Four of these carry the heated chamber of a benchtop centrifuge above its sheet-steel base and keep its heat out of the base. That makes 4,000 a year.

Take the chamber's boss as datum. It is a flat face 18 mm across, with an M6 thread 12.5 mm deep. The base lies 80.5 mm below it, on the same axis: a flat 20 mm wide in 1.5 mm sheet, with a 6.6 mm hole that can be reached from underneath once the chamber is in place.

The chamber may be at 100 °C with the base at 20 °C, and all four together should leak no more than about 10 W. They carry less than 20 kg. The rotor turns at 29 Hz, so the posts must not let the chamber sway anywhere near that. They stand in the cabinet's air, outside the vapour.

Little heat and little sway pull against each other: one wants a thin post, the other a thick one. Stainless steel settles it, as it conducts about a tenth as well as aluminium and is almost three times as stiff.

The post is sawn from hexagon bar, 13 mm across flats, and is 80.5 mm long. Four of them leak 4 × 16 × 0.000146 × 80/0.0805 = 9 W. Clamped at both ends they give 4 × 12 × 193,000 × 1,718/80.5³ = 30,500 N/mm, which under 20 kg means about 200 Hz for the posts alone, far above the rotor's 29 Hz; the sheet under them lowers it.

An M6 stud, 9 mm long, is turned on the upper end, with a relief at its root so that the post seats flat on the boss. The lower end has an M6 thread 12.5 mm deep for a screw from below. The hexagon takes a spanner, and its corners, 15 mm across, stay on both seats.

The model, in OpenSCAD:

```openscad
// Post.

$fn = 96;

SHEET = 1.5;
FOOT_H = 10;
FLOOR = FOOT_H + SHEET;
RIB = [258, 20, 6];
POST_FOOT = FLOOR + RIB[2];
POST_Z = 98;
POST_AF = 13;
EPS = 0.01;
STUD_OUTLINE = [[2.3, 9], [3, 8.3], [3, 1.6], [2.3, 1.6], [2.3, -EPS]]; // M6 with its relief

// Closes a turned outline along its axis.
module half_section(outline) {
    polygon(concat(
        [[0, outline[0][1]]],
        outline,
        [[0, outline[len(outline) - 1][1]]]
    ));
}

// A blind tapped hole that goes down from z = 0.
module tapped(d, length, pitch, depth) {
    core = (d - pitch) / 2;
    rotate_extrude()
        half_section([
            [d / 2, EPS],
            [d / 2, -length],
            [core, -length],
            [core, -depth],
            [0.01, -depth - 0.6 * core]
        ]);
}

POST_TAP = [6, 12.5, 1, 16];

module post() {
    difference() {
        union() {
            translate([0, 0, POST_FOOT - POST_Z])
                linear_extrude(height = POST_Z - POST_FOOT)
                    circle(r = POST_AF / 2 / cos(30), $fn = 6);
            rotate_extrude()
                half_section(STUD_OUTLINE);
        }
        translate([0, 0, POST_FOOT - POST_Z])
            rotate([180, 0, 0])
                tapped(POST_TAP[0], POST_TAP[1], POST_TAP[2], POST_TAP[3]);
    }
}

post();
```
